Design the body that turns on the robot's first reducer and carries its arm. Datum: reducer face and J1 axis; x forward, y left, z up, in mm.

- **J1 reducer:** pilot 202, fourteen M10 on 233.
- **Gear bearing:** 100 OD × 10, entered from below at z 84.
- **Gears inside:** round J1, 197 across up to z 34 and 176 across from z 60 to 78; on the J1 motor's axis, a pinion 54 across, from z 52 to 80 with its screw.
- **Cable pipe:** 70 OD, fixed; its 90 × 10 seal tops out at z 110.
- **J1 motor:** upright at y 111.75, flange z 123, pilot 110, four M8 on 145.
- **J2 axis:** along y, at x 150, z 263. Reducer face y −78, pilot 186, sixteen M10 on 204. Motor face y 5, flange as J1.
- **Stops:** 25 mm pin downward at x 148; M8 buffers at (22, −94, 186) facing up and (138, −94, 126) facing forward.
- **Lifting eye:** M16 at (175, −26, 392); robot 254 kg.

Peak torques: J1 2,450 N m, J2 3,060 N m. Brackets will suit your shape. 1,500 yearly.

Two reducers and two motors must sit on one stiff body, at right angles and off centre. Weight costs little here, since nothing lifts this part in service. Cast iron is stiff and damps well, and at 1,500 a year a sand casting pays for its pattern. The seats are then milled, the large ones ground, and the rest painted.

The foot is a round drum about 274 mm across. That leaves metal on both sides of the M10 threads outside the 202 mm pilot.

The J2 hub stands to one side on an upright web, 35 mm thick. When J1 accelerates, the arm's inertia bends that web sideways, its weak direction. Two ribs, each 31 mm thick, brace it against the plate and close in an arch under the hub. I estimate about 50 MPa at J1's peak torque, to be tested.

The J1 motor sits on a square pad at the side. A block on the web carries both buffers, and a boss on the hub takes the lifting eye.

The part in build123d (millimetres):

```python
"""Turret. Here z counts from the floor: the reducer face, the brief's z 0, lies at 262."""

import math
from collections import namedtuple
from functools import cache
from build123d import *

J2_X, J2_Z = 150, 525
J2_AT = (J2_X, J2_Z)


def circle_of(d, angles, at=(0, 0), first=0):
    """Points on a bolt circle: so many evenly spaced, or at the angles listed."""
    angles = [360 * k / angles for k in range(angles)] if isinstance(angles, int) else angles
    return [(at[0] + d / 2 * math.cos(math.radians(a + first)), at[1] + d / 2 * math.sin(math.radians(a + first))) for a in angles]


def both_sides(*points):
    return [(a, side * b) for a, b in points for side in (1, -1)]


STOCK = 3
DRAFT = 2
LEAD = 0.5
R18 = 9.728  # ISO 7 R1/8
PITCH = {3: 0.5, 4: 0.7, 5: 0.8, 6: 1, 8: 1.25, R18: 0.907, 10: 1.5, 12: 1.75, 16: 1.5, 25: 1.5, 36: 1.5}
CORD, GROOVE_W, GROOVE_DEPTH = 2, 2.8, 1.5  # ISO 3601 face seal
STOP_PIN_D = 25
STOP_PIN_SUNK = 35
O_RING_RAMP = 2
RAMP_ANGLE = 30
Ring = namedtuple("Ring", "bore od width")
Motor = namedtuple("Motor", "square pilot circle screw flange stator brake cap cap_d shaft_d shaft_l rotor_d disc_d sockets")
LARGE_MOTOR = Motor(130, 110, 145, 8, 14, 135, 55, 45, 90, 24, 36, 74, 100, None)
CENTRE_BEARING = Ring(80, 100, 10)
PIPE_SEAL = Ring(70, 90, 10)
Mesh = namedtuple("Mesh", "module pinion wheel")
J1_STAGE = Mesh(1.5, 34, 115)


def centres(mesh):
    return mesh.module * (mesh.pinion + mesh.wheel) / 2


def motor_holes(motor, at=(0, 0)):
    return circle_of(motor.circle, 4, at, 45)


J1_PILOT = 202
J1_CASE_SCREWS = circle_of(233, 14, first=90)
LEDGE_SCREWS, J1_OUTLET, J1_OUTLET_Y = [(7, -120), (27, -120)], (64, 294), -116  # holes in the turret's round ledge, and the grease outlet
J1_CRANK_Z = 284
J1_BEARING_Z = 346
J1_SHOULDER_Z = J1_BEARING_Z + CENTRE_BEARING.width + 0.2  # the centre gear floats under it
CENTRE_RELIEF_D, CENTRE_RELIEF = 92, 1  # in the floor of the gear bearing's seat, so that only the outer ring bears
TURRET_D, TURRET_Z, TURRET_LEDGE, TURRET_TOP, J1_MOTOR_Z = 272, 262, 340, 372, 385
J1_MOTOR_AT = (0, centres(J1_STAGE))
J1_STOP_R = 148
Eye = namedtuple("Eye", "thread pitch length inner outer")
LIFTING_EYE, LIFTING_AT, LIFTING_Z = Eye(16, 2, 27, 35, 63), (175, -26), 654
TRANSPORT_HOLES, TRANSPORT_Z = both_sides((-148, 58)), 338  # for the transport bracket
J1_PORTS = [(-82, 6), (-30, -56)]  # grease inlet and vent
MAST_SCREWS = [(55, 24), (72, 24)]
HOOD_Y = -100
HOOD_SCREWS = [(-22, 361), (-22, 381)]
POST_AT = (-54, 28)
CLEAT_SCREWS = [(-80, -32), (-58, -48)]
J2_MOTOR_Y = 5
J2_CRANK_Y = -58
J2_SEAT_Y = -78
J2_PILOT = 186
J2_CASE_CIRCLE = 204
J2_INLET = (J2_X, J2_Z + 76)
ARM_Y = -112
WEB_Y, RIB_T, RIBS_X = -40, 31, (85, 203)  # the upright's inner face, and the two ribs that carry the arm's side moment
BUFFER_D = 30
BUFFER_Y = -94
REAR_BUFFER = (22, 448)
FRONT_BUFFER = (138, 388)
WAYS = {"+X": (1, 0, 0), "-X": (-1, 0, 0), "+Y": (0, 1, 0), "-Y": (0, -1, 0), "+Z": (0, 0, 1), "-Z": (0, 0, -1)}
FACING = {"X": "+X", "Y": "-Y", "Z": "+Z"}  # sketches across an axis read (y, z), (x, z) and (x, y)
CUT = Mode.SUBTRACT


def point(axis, level, at):
    return {"X": (level, at[0], at[1]), "Y": (at[0], level, at[1]), "Z": (at[0], at[1], level)}[axis]


def plane(way, level=0, at=(0, 0)):
    return Plane(point(way[1], level, at), x_dir=(0, 1, 0) if way[1] == "X" else (1, 0, 0), z_dir=WAYS[way])


def sketch(shape, axis="Z", level=0, at=(0, 0)):
    """A circle (its diameter), a rounded rectangle (width, height, radius) or a polygon [(a, b) or (a, b, radius), ...] across an axis."""
    with BuildSketch(plane(FACING[axis], level, at)) as drawn:
        if isinstance(shape, list):
            clockwise = sum(p[0] * q[1] - q[0] * p[1] for p, q in zip(shape, shape[1:] + shape[:1])) < 0
            Polygon(*[p[:2] for p in (shape[::-1] if clockwise else shape)], align=None)
            for a, b, radius in (p for p in shape if len(p) == 3):
                fillet(drawn.vertices().sort_by_distance((a, b, 0))[0], radius)
        elif isinstance(shape, tuple):
            RectangleRounded(*shape) if shape[2] else Rectangle(*shape[:2])
        else:
            Circle(shape / 2)
    return drawn.sketch.face()


def prism(shape, axis, start, end, at=(0, 0), mode=Mode.ADD):
    """Extrudes a sketch along an axis, at one point or at each of a list."""
    faces = [sketch(shape, axis, start, p) for p in (at if isinstance(at, list) else [at])]
    extrude(faces, abs(end - start), dir=WAYS[("+" if end > start else "-") + axis], mode=mode)


def boss(shape, axis, start, end, at=(0, 0), edge=0, draft=DRAFT, mode=Mode.ADD):
    """A cast pad or pocket: it tapers from start to end, where its edge is rounded."""
    way = Vector(WAYS[("+" if end > start else "-") + axis])
    for p in at if isinstance(at, list) else [at]:
        face = sketch(shape, axis, start, p)
        with BuildPart(mode=Mode.PRIVATE) as pad:
            extrude(face, abs(end - start), dir=way)
            walls = [f for f in pad.faces() if abs(f.normal_at().dot(way)) < 0.5]
            add(pad.part.solid().draft(walls, Plane(face.center(), z_dir=way), draft), mode=Mode.REPLACE)
            if edge:
                fillet(pad.faces().sort_by(Axis((0, 0, 0), way))[-1].edges(), edge)
        add(pad.part, mode=mode)


def spin(profile, axis="Z", at=(0, 0), mode=Mode.ADD):
    """Revolves a closed profile of (diameter, station) or (diameter, station, corner radius) about an axis."""
    face = sketch([(p[0] / 2, *p[1:]) for p in profile], "Y")
    where = plane("+" + axis, 0, at)
    revolve(where.location * face, Axis(where.origin, where.z_dir), mode=mode)


Side = namedtuple("Side", "way features frame", defaults=(None,))
Mill = namedtuple("Mill", "shape top floor at fit deep ramp", defaults=((0, 0), False, False, 0))  # a face, pocket or seat; a fit has a lead-in, unless it lies too deep for one; ramp: the length of one for a seal
Groove = namedtuple("Groove", "bore top at", defaults=((0, 0),))  # for the O-ring of this bore
Annulus = namedtuple("Annulus", "inner outer top floor at", defaults=((0, 0),))  # a pocket between two diameters
Drill = namedtuple("Drill", "d top floor points kind", defaults=("twist",))  # twist, flat or ream
Tap = namedtuple("Tap", "d top floor points pilot pitch", defaults=(None, None))  # pilot: where the tap drill ends, if it goes on; pitch: if not that of PITCH


def tap_drill(feature, out):
    """The hole that a tap needs; out is the sign of the side that it comes from."""
    pitch = feature.pitch or PITCH[feature.d]
    floor = feature.floor - out * 3 * pitch if feature.pilot is None else feature.pilot
    return Drill(round(feature.d - pitch + 0.01, 1), feature.top, floor, feature.points, "flat" if feature.d >= 25 else "twist")


def drilled(hole, out):
    tip = 0 if hole.kind == "flat" else 0.3 * hole.d
    return [(hole.d, hole.floor), (0, hole.floor - out * tip)]


def lead_in(ramp):
    """The length and the depth of a seal's ramp, or without one of the usual chamfer."""
    return (ramp, ramp * math.tan(math.radians(RAMP_ANGLE))) if ramp else (LEAD, LEAD)


def machine(sides):
    """Cuts the listed features from the part that is being built."""
    for way, features, frame in sides:
        axis, out = way[1], 1 if way[0] == "+" else -1
        for f in features:
            with BuildPart(mode=Mode.PRIVATE) as cutter:
                if isinstance(f, Mill) and f.fit and not f.deep:
                    length, drop = lead_in(f.ramp)
                    spin([(0, f.top), (f.shape + 2 * drop, f.top), (f.shape, f.top - out * length), (f.shape, f.floor), (0, f.floor)], axis)
                elif isinstance(f, Mill):
                    prism(f.shape, axis, f.top, f.floor)
                elif isinstance(f, Groove):
                    inner, outer, floor = f.bore + CORD - GROOVE_W, f.bore + CORD + GROOVE_W, f.top - out * GROOVE_DEPTH
                    spin([(inner, f.top), (outer, f.top), (outer, floor), (inner, floor)], axis)
                elif isinstance(f, Annulus):
                    spin([(f.inner, f.top), (f.outer, f.top), (f.outer, f.floor), (f.inner, f.floor)], axis)
                elif isinstance(f, Tap):
                    pilot = tap_drill(f, out)
                    spin([(0, f.top), (f.d, f.top), (f.d, f.floor), (pilot.d, f.floor), *drilled(pilot, out)], axis)
                elif f.kind == "ream":
                    pilot = Drill(f.d - 0.2, f.top, f.floor - out, f.points)
                    spin([(0, f.top), (f.d, f.top), (f.d, f.floor), (pilot.d, f.floor), *drilled(pilot, out)], axis)
                else:
                    spin([(0, f.top), (f.d, f.top), *drilled(f, out)], axis)
            places = f.points if isinstance(f, (Drill, Tap)) else f.at if isinstance(f.at, list) else [f.at]
            add([(frame or Location()) * Pos(point(axis, 0, p)) * cutter.part for p in places], mode=CUT)


@cache
def turret_skin():
    foot = TURRET_Z - STOCK
    with BuildPart() as skin:
        spin([(0, foot), (TURRET_D + 2, foot), (TURRET_D - 2, 318, 12), (TURRET_D - 16, TURRET_LEDGE + 2, 4), (210, TURRET_LEDGE + 2, 3), (206, TURRET_TOP, 8), (0, TURRET_TOP)])
        boss((140, 140, 22), "Z", TURRET_LEDGE + 14, J1_MOTOR_Z + STOCK, J1_MOTOR_AT, edge=2)  # J1 motor seat
        loft([sketch((84, 84, 38), "Z", 300, J1_MOTOR_AT), sketch((140, 140, 22), "Z", TURRET_LEDGE + 14, J1_MOTOR_AT)])
        boss((64, 150, 12), "Z", 298, TRANSPORT_Z + 2, (-136, 0), edge=5)  # transport ledges
        boss([(100, -92, 10), (204, -92, 10), (204, 52, 16), (100, 52, 10)], "Z", 300, TRANSPORT_Z + 2, edge=5)
        boss(50, "Z", foot, 310, (J1_STOP_R - 3, 0))
        prism([(-160, 304), (-120, 266), (-120, 304)], "Y", -30, 30)
        boss([(-8, -100, 8), (203, -86, 8), (203, -30, 8), (48, -30, 20), (-8, -62, 8)], "Z", 330, 370, edge=5)  # the upright's foot
        boss([(8, 360), (196, 360), (212, 424), (J2_X, J2_Z), (32, 540)], "Y", -52, J2_SEAT_Y + 3)
        boss([(46, 350), (202, 350), (202, 372, 30), (226, 440), (J2_X, J2_Z), (46, 480)], "Y", J2_SEAT_Y + 3, WEB_Y)
        with BuildPart():  # two ribs that close in an arch under the hub
            prism([(-50, 332), (48, 332), (48, 352, 10), (4, 436, 30), (4, 480), (-50, 480)], "X", *RIBS_X)
            left, right = RIBS_X[0] + RIB_T, RIBS_X[1] - RIB_T
            boss([(left, 326), (right, 326), (right, 422, 26), (left, 422, 26)], "Y", 50, WEB_Y, edge=6, draft=1, mode=CUT)
        spin([(0, J2_SEAT_Y - STOCK), (240, J2_SEAT_Y - STOCK), (243, -39, 12), (190, -28, 10), (180, J2_MOTOR_Y + STOCK), (0, J2_MOTOR_Y + STOCK)], "Y", J2_AT)
        boss(46, "Z", J2_Z + 74, LIFTING_Z + 2, LIFTING_AT, edge=2)
        boss((24, 44, 8), "Y", -72, HOOD_Y - 2, (HOOD_SCREWS[0][0], 370))
        front, top = FRONT_BUFFER[0] + STOCK, REAR_BUFFER[1] + STOCK
        boss([(3, 358, 5), (front, 358, 5), (front, 410), (80, 420), (46, top, 5), (3, top, 5)], "Y", -66, BUFFER_Y - BUFFER_D / 2)  # abutment of the J2 buffers
        feet = [(RIBS_X[0], 0, TURRET_TOP), (RIBS_X[0], WEB_Y, 398), (66, WEB_Y, TURRET_TOP)], [(right, 8, TURRET_LEDGE)], [(left, 8, TURRET_LEDGE + 2)], [(J2_X, WEB_Y, 370)]
        for corners in feet:  # where ribs and web stand on the plate
            add(skin.solid().fillet(4, [min(skin.edges(), key=lambda edge: (edge @ 0.5 - Vector(at)).length) for at in corners]), mode=Mode.REPLACE)
    return skin.part


@cache
def turret_room():
    with BuildPart() as room:
        spin([(0, TURRET_Z - STOCK), (J1_PILOT - 5, TURRET_Z - STOCK), (J1_PILOT - 9, 310), (182, J1_BEARING_Z - 2, 3), (72, J1_BEARING_Z - 2), (68, TURRET_TOP + 25), (0, TURRET_TOP + 25)])
        spin([(0, 310), (64, 310, 4), (68, 348), (102, 362, 6), (105, J1_MOTOR_Z + 25), (0, J1_MOTOR_Z + 25)], "Z", J1_MOTOR_AT)
        spin([(0, J2_SEAT_Y - 28), (172, J2_SEAT_Y - 28), (167, -42, 4), (104, -40, 4), (101, J2_MOTOR_Y + 28), (0, J2_MOTOR_Y + 28)], "Y", J2_AT)
    return room.part


TURRET_CUTS = [
    Side("-Z", [Mill((420, 360, 45), TURRET_Z - 6, TURRET_Z), Mill(J1_PILOT, TURRET_Z, J1_CRANK_Z + 16, fit=True), Mill(116, J1_BEARING_Z - 3, J1_BEARING_Z),
                Mill(CENTRE_BEARING.od, J1_BEARING_Z, J1_SHOULDER_Z, fit=True), Mill(CENTRE_RELIEF_D, J1_SHOULDER_Z, J1_SHOULDER_Z + CENTRE_RELIEF), Groove(208, TURRET_Z),
                Tap(10, TURRET_Z, TURRET_Z + 20, J1_CASE_SCREWS), Drill(STOP_PIN_D, TURRET_Z, TURRET_Z + STOP_PIN_SUNK, [(J1_STOP_R, 0)], "flat")]),
    Side("+Z", [Mill((170, 170, 34), J1_MOTOR_Z + 6, J1_MOTOR_Z, (0, J1_MOTOR_AT[1] + 4)), Mill(LARGE_MOTOR.pilot, J1_MOTOR_Z, J1_MOTOR_Z - 8, J1_MOTOR_AT, True),
                Groove(116, J1_MOTOR_Z, J1_MOTOR_AT), Tap(8, J1_MOTOR_Z, J1_MOTOR_Z - 19, motor_holes(LARGE_MOTOR, J1_MOTOR_AT)),
                Mill(PIPE_SEAL.od + 11, J1_MOTOR_Z + 6, TURRET_TOP),
                Mill(PIPE_SEAL.od, TURRET_TOP, TURRET_TOP - PIPE_SEAL.width, fit=True), Mill(PIPE_SEAL.bore + 8, TURRET_TOP - PIPE_SEAL.width, J1_BEARING_Z + CENTRE_BEARING.width - 1),
                Drill(16, TURRET_LEDGE + 6, TURRET_LEDGE, LEDGE_SCREWS, "flat"),
                Drill(48, LIFTING_Z + 6, LIFTING_Z, [LIFTING_AT], "flat"), Tap(LIFTING_EYE.thread, LIFTING_Z, LIFTING_Z - 31, [LIFTING_AT], pitch=LIFTING_EYE.pitch),
                Drill(20, TRANSPORT_Z + 6, TRANSPORT_Z, TRANSPORT_HOLES, "flat"), Tap(10, TRANSPORT_Z, TRANSPORT_Z - 20, TRANSPORT_HOLES), Tap(6, TURRET_TOP, TURRET_TOP - 12, MAST_SCREWS + CLEAT_SCREWS),
                Tap(8, TURRET_TOP, TURRET_TOP - 14, [POST_AT]), Tap(R18, TURRET_TOP, TURRET_TOP - 11, J1_PORTS, J1_BEARING_Z - 3)]),
    Side("-Y", [Mill(244, ARM_Y, J2_SEAT_Y, J2_AT), Mill(J2_PILOT, J2_SEAT_Y, J2_CRANK_Y - 2, J2_AT, True, ramp=O_RING_RAMP),
                Tap(10, J2_SEAT_Y, J2_SEAT_Y + 21, circle_of(J2_CASE_CIRCLE, 16, J2_AT)), Mill((44, 84, 10), HOOD_Y - 6, HOOD_Y, (HOOD_SCREWS[0][0] - 4, 388)), Tap(6, HOOD_Y, HOOD_Y + 12, HOOD_SCREWS),
                Mill((74, 24, 10), ARM_Y, J2_SEAT_Y, (REAR_BUFFER[0] + 4, REAR_BUFFER[1] + 12)), Mill((24, 76, 10), ARM_Y, J2_SEAT_Y, (FRONT_BUFFER[0] + 12, FRONT_BUFFER[1] - 4)),
                Drill(16, J1_OUTLET_Y - 12, J1_OUTLET_Y, [J1_OUTLET], "flat"), Tap(8, J1_OUTLET_Y, J1_OUTLET_Y + 12, [J1_OUTLET], -72)]),
    Side("+Y", [Mill(186, J2_MOTOR_Y + 6, J2_MOTOR_Y, J2_AT), Mill(LARGE_MOTOR.pilot, J2_MOTOR_Y, J2_MOTOR_Y - 8, J2_AT, True),
                Groove(116, J2_MOTOR_Y, J2_AT), Tap(8, J2_MOTOR_Y, J2_MOTOR_Y - 19, motor_holes(LARGE_MOTOR, J2_AT)), Tap(R18, J2_MOTOR_Y, J2_MOTOR_Y - 11, [J2_INLET], -44)])]
TURRET_JIG = [Side("+Z", [Tap(8, REAR_BUFFER[1], REAR_BUFFER[1] - 22, [(REAR_BUFFER[0], BUFFER_Y)]), Tap(8, TURRET_LEDGE, TURRET_LEDGE - 14, LEDGE_SCREWS)]),
              Side("+X", [Tap(8, FRONT_BUFFER[0], FRONT_BUFFER[0] - 22, [(BUFFER_Y, FRONT_BUFFER[1])])])]

with BuildPart() as turret:
    add(turret_skin())
    add(turret_room(), mode=CUT)
    machine(TURRET_CUTS + TURRET_JIG)

result = turret.part
```
